We need a coloured trim panel for the right flank of a small camera drone's upper shell. It carries no load, but is handled, and sees sun and 0 to 40 °C.

Datum: x outward to the right from the centre plane, y toward the tail.
- The shell is of ABS. Its skin falls outward at 42° here, arches from nose to tail at a radius of 345 mm with its top at y = -10.5, and has a recess 0.5 mm deep. Behind y = 35 the shell's back rounds off at a radius of 30 mm.
- Recess corners (x, y): (12.45, -0.58), (18.76, -4.79), (17.14, 44.04), (12.45, 41.59). Its outer side is open.
- Two vertical holes of 2.1 mm pass through the recess floor at (15, 5) and (14.2, 34). The wall there is 1.1 mm thick.

The panel should stand visibly proud of the skin, by less than 1 mm, and have a fine line pattern near its front. 100,000 a year.

A coloured cosmetic piece that must match from one drone to the next suits injection-moulded ABS, coloured through, so scratches don't show another colour. Plain ABS fades and grows brittle in the sun, so it must be a UV-stabilised grade with lightfast pigments. It also takes the same cement as an ABS shell.

The outline stays 0.15 mm inside the recess on its three closed sides. A thickness of 1.1 mm fills the 0.5 mm recess and stands 0.6 mm proud.

Two 2.0 mm pegs leave 0.1 mm on the diameter for cement. They stand vertically, not square to the slope, so they enter the shell's vertical holes and leave a mould that opens the same way. They reach about 1.9 mm below the panel's sloping underside, enough to pass the wall, which measures 1.5 mm vertically.

The pattern is two grooves 0.15 mm deep: one 0.5 mm wide across the panel at y = 11, and one running forward from it, 0.4 mm wide seen from above and 0.54 mm measured on the slope. They are shallow enough to leave the panel nearly its full thickness.

The model, in CadQuery:

```python
"""Right side panel. Here x runs to the drone's left, so the finished panel lies at negative x; y runs to the tail and z up."""

import math
import cadquery as cq

PEG_D = 2.0
SEAM_Z = 45  # seam of the two shells
CROWN_Y, CROWN_Z, CROWN_R = -10.5, 55.6, 345
RIDGE_X = 11.3
SPINE_SLOPE = 42
TAIL_ROUND_Y, TAIL_R = 35, 30
INLAY = 1.1
SIDE_PANEL = [(12.6, -0.5), (18.6, -4.5), (17, 43.8), (12.6, 41.5)]
SIDE_PEGS = [(15, 5), (14.2, 34)]
SIDE_PANEL_LINE_Y, SIDE_PANEL_SINK = 11, 0.5


def crown_z(y):
    return CROWN_Z - CROWN_R + math.sqrt(CROWN_R**2 - (y - CROWN_Y) ** 2)


def spine_z(x, y):
    return crown_z(y) - (x - RIDGE_X) * math.tan(math.radians(SPINE_SLOPE))


def arched(section):
    """A section (x, height above the crown) swept along the arch of the back."""
    return (
        cq.Workplane("XZ", origin=(0, CROWN_Y, CROWN_Z))
        .polyline(section)
        .close()
        .revolve(360, (0, -CROWN_R), (1, -CROWN_R))
    )


def back(depth=0):
    """All that lies under the arch and the round of the tail, on the left."""

    def along(centre, radius, angle):
        a = math.radians(angle)
        return (centre[0] + (radius - depth) * math.sin(a), centre[1] + (radius - depth) * math.cos(a))

    crown = (CROWN_Y, CROWN_Z - CROWN_R)
    blend = math.degrees(math.asin((TAIL_ROUND_Y - CROWN_Y) / CROWN_R))
    tail = along(crown, CROWN_R - TAIL_R + depth, blend)
    start = along(crown, CROWN_R, -18)
    end = along(tail, TAIL_R, 90)
    return (
        cq.Workplane("YZ")
        .moveTo(*start)
        .threePointArc(along(crown, CROWN_R, 0), along(crown, CROWN_R, blend))
        .threePointArc(along(tail, TAIL_R, 45), end)
        .lineTo(end[0], 0)
        .lineTo(start[0], 0)
        .close()
        .extrude(60)
    )


def beside_spine(depth=0):
    """All that lies outside the left slope of the spine."""
    run = 1 / math.tan(math.radians(SPINE_SLOPE))
    x = RIDGE_X - depth / math.sin(math.radians(SPINE_SLOPE))
    return arched([(x - 4 * run, 4), (x + 25 * run, -25), (70, -25), (70, 4)])


def make_left_side_panel():
    height = CROWN_Z + 2 - SEAM_Z
    base = cq.Workplane("XY", origin=(0, 0, SEAM_Z))
    lines = (
        base.moveTo(15, SIDE_PANEL_LINE_Y)
        .rect(10, 0.5)
        .extrude(height)
        .union(
            base.moveTo(13.9, (1.5 + SIDE_PANEL_LINE_Y) / 2)
            .rect(0.4, SIDE_PANEL_LINE_Y - 1.5)
            .extrude(height)
        )
    )
    panel = (
        base.polyline(SIDE_PANEL)
        .close()
        .extrude(height)
        .intersect(beside_spine(SIDE_PANEL_SINK))
        .intersect(back(0.2))
        .cut(beside_spine(SIDE_PANEL_SINK - INLAY))
        .cut(lines.intersect(beside_spine(SIDE_PANEL_SINK - INLAY + 0.15)))
    )
    for x, y in SIDE_PEGS:
        z = spine_z(x, y)
        peg = cq.Workplane("XY", origin=(x, y, z - 2.6)).circle(PEG_D / 2).extrude(3 + 2.6)
        panel = panel.union(peg.cut(beside_spine()))
    return panel


result = make_left_side_panel().mirror("YZ")
```
